This part holds the upper bearings of the escape wheel and pallet fork in a tourbillon cage that turns once a minute. It is seen from the front.

- **Datum:** cage axis and top of the cage floor; angles anticlockwise from 3 o'clock.
- **Fixing points:** two spacers, tops at height 0.57, at radius 3.4 and angles 64 and 224 degrees, for M0.8 screws with heads 1.3 wide and 0.15 high.
- **Bearings:** ruby jewels 1.01 across and 0.3 thick, for the escape wheel at radius 3.915, 331 degrees, and the fork at radius 3.4, 280.5 degrees.
- **Below:** wheel and fork reach height 0.50.
- **Above:** the balance swings from height 1.15.
- **Middle:** a roller of radius 1.1 turns at this level.
- **Outside:** posts begin at radius 5.25.
- **Load:** a few millinewtons at the bearings; the cage carries the part's mass.
- **Number:** 50 a year.

All four points lie 3.4 to 3.9 mm from the axis, and the middle must stay open. A ring joins them with little material: mean radius 3.55, 0.6 wide, with an eye at each point.

The bearing loads are tiny and the cage has to carry the part, so I choose titanium grade 2. At roughly 4.5 mm³ it weighs 0.02 g, about half of a brass one. It is laser-cut from sheet, drilled, reamed to size for the jewels and painted grey.

The thickness is 0.3 mm, so the jewels lie flush. With 0.15 screw heads on top, 0.13 mm remains below the balance; underneath, the fork has 0.07.

The jewel eyes are 1.5 across, which leaves a 0.25 wall round each 1.0 press hole. The screw eyes are 1.7, wider than the heads. Their 0.85 holes give the screws 0.025 a side, so the arbors' freedom must be checked as the screws are tightened.

The part in OpenSCAD (millimetres):

```openscad
// Escapement bridge; z = 0 is its underside, 0.57 above the cage floor.

$fn = 96;

function polar(r, angle, about = [0, 0]) = about + r * [cos(angle), sin(angle)];

function heading(p, q) = atan2(q[1] - p[1], q[0] - p[0]);

// The point a from p and b from q, to the left of the way from p to q.
function meet(p, a, q, b, side = 1) =
    let (c = norm(q - p))
    polar(a, heading(p, q) + side * acos((a * a + c * c - b * b) / (2 * a * c)), p);

GAP = 0.05;
THIN = 0.3;  // the bridge's thickness
CENTRE = [0, 0];
// the escape wheel's pinion of 8 leaves rolls inside a fixed wheel of 66 teeth
ESCAPE_TEETH = 20;
FIXED_TEETH = 66;
ESCAPE_LEAVES = 8;
FINE_MODULE = 0.135;
ESCAPE_ANGLE = -29;
ESCAPE_R = 2.4;
PALLET_ANGLE = 90 - 4.5 * 180 / ESCAPE_TEETH;  // the pallets span four and a half teeth
ESCAPE_AT = polar(FINE_MODULE * (FIXED_TEETH - ESCAPE_LEAVES) / 2, ESCAPE_ANGLE);
FORK_AT = meet(CENTRE, 3.4, ESCAPE_AT, ESCAPE_R / sin(PALLET_ANGLE), -1);
FINE_JEWEL = 1;
COCK_SCREW = 0.8;
COCK_SCREWS = [for (a = [64, 224]) polar(3.4, a)];
COCK_R = 3.55;

module discs(d, places) {
    for (p = places)
        translate(p) circle(d = d);
}

module bridge() {
    linear_extrude(THIN)
        difference() {
            union() {
                difference() {
                    circle(COCK_R + 0.3);
                    circle(COCK_R - 0.3);
                }
                discs(1.7, COCK_SCREWS);
                discs(1.5, [ESCAPE_AT, FORK_AT]);
            }
            discs(COCK_SCREW + GAP, COCK_SCREWS);
            discs(FINE_JEWEL, [ESCAPE_AT, FORK_AT]);
        }
}

bridge();
```
